Hot air and oil from a screw compressor enter its separator vessel through this connection. They must arrive along the wall, so that they circle and the oil is thrown out.

- Vessel: upright, 300 mm outside, 5 mm wall.
- Inlet axis: horizontal, passing 110 mm from the vessel's axis.
- Outer end: square to the inlet axis, 172 mm from the vessel's axis measured along the inlet. An elbow with a G1 1/2 male thread, 16 mm long, screws in there.
- The hose before the elbow has a 38 mm bore, which must not be narrowed.
- Inside the vessel stands a cylindrical baffle, 220 mm outside. Leave the stream a free way between it and the wall.
- Design pressure: 13 bar, at up to 110 °C.
- Needed: 300 a year.

The stream has to pass the wall at a slant, so one side of the connection must be much longer than the other. A square end that came through the wall on the far side would run into the baffle. I mitre the inner end at 52° instead, roughly along the shell's inside. The tube is 101 mm long on its axis, and its end stays 20 mm clear of the baffle.

It is sawn from thick P355 tube, 60 mm outside and 44 mm inside, and finished on the lathe; P355 welds well to a pressure shell. The 44 mm bore doesn't narrow the hose's 38 mm, and is just below the thread's core of 44.8 mm, so hardly any metal has to be bored out.

The G1 1/2 thread is 22 mm long, more than the elbow's 16 mm, and ends in a 4 mm relief where the tool runs out. The wall is thinnest there, at 5.8 mm, and sees 1.3 × 24.2 / 5.8 = 5 MPa.

The part in FreeCAD (millimetres):

```python
"""Nozzle. The tangential inlet, G1 1/2, mitred to the shell's inside.

Zero is the centre of the outer end. The tube runs into the vessel along -z; y is up,
and +x, the long side, points away from the vessel's axis.
"""

import FreeCAD as App
import Part
from FreeCAD import Vector

G112 = (47.803, 2.309)
THREAD_RELIEF = 4
NOZZLE_D = 60
NOZZLE_BORE = 44
NOZZLE_L = 101
NOZZLE_MITRE = 52
NOZZLE_THREAD_L = 22


def disc(d, z0, z1):
    return Part.makeCylinder(d / 2, z1 - z0, Vector(0, 0, z0))


def bore(shape, d, z0, z1):
    return shape.cut(disc(d, z0, z1))


def chased(shape, size, mouth, length):
    """An inside thread that is cut on the lathe, with its relief."""
    shape = bore(shape, size[0], mouth - length, mouth)
    return bore(shape, size[0] + 0.5, mouth - length - THREAD_RELIEF, mouth - length)


nozzle = disc(NOZZLE_D, -NOZZLE_L - NOZZLE_D, 0)
nozzle = bore(nozzle, NOZZLE_BORE, -NOZZLE_L - NOZZLE_D, 0)
nozzle = chased(nozzle, G112, 0, NOZZLE_THREAD_L)

# The mitre takes off all that lies below the tilted plane
size = 4 * NOZZLE_D
waste = Part.makeBox(size, size, size, Vector(-size / 2, -size / 2, -size))
mitre = App.Placement(Vector(0, 0, -NOZZLE_L), App.Rotation(Vector(0, 1, 0), NOZZLE_MITRE))
nozzle = nozzle.cut(waste.transformed(mitre.toMatrix()))

result = nozzle
Part.show(result)
```
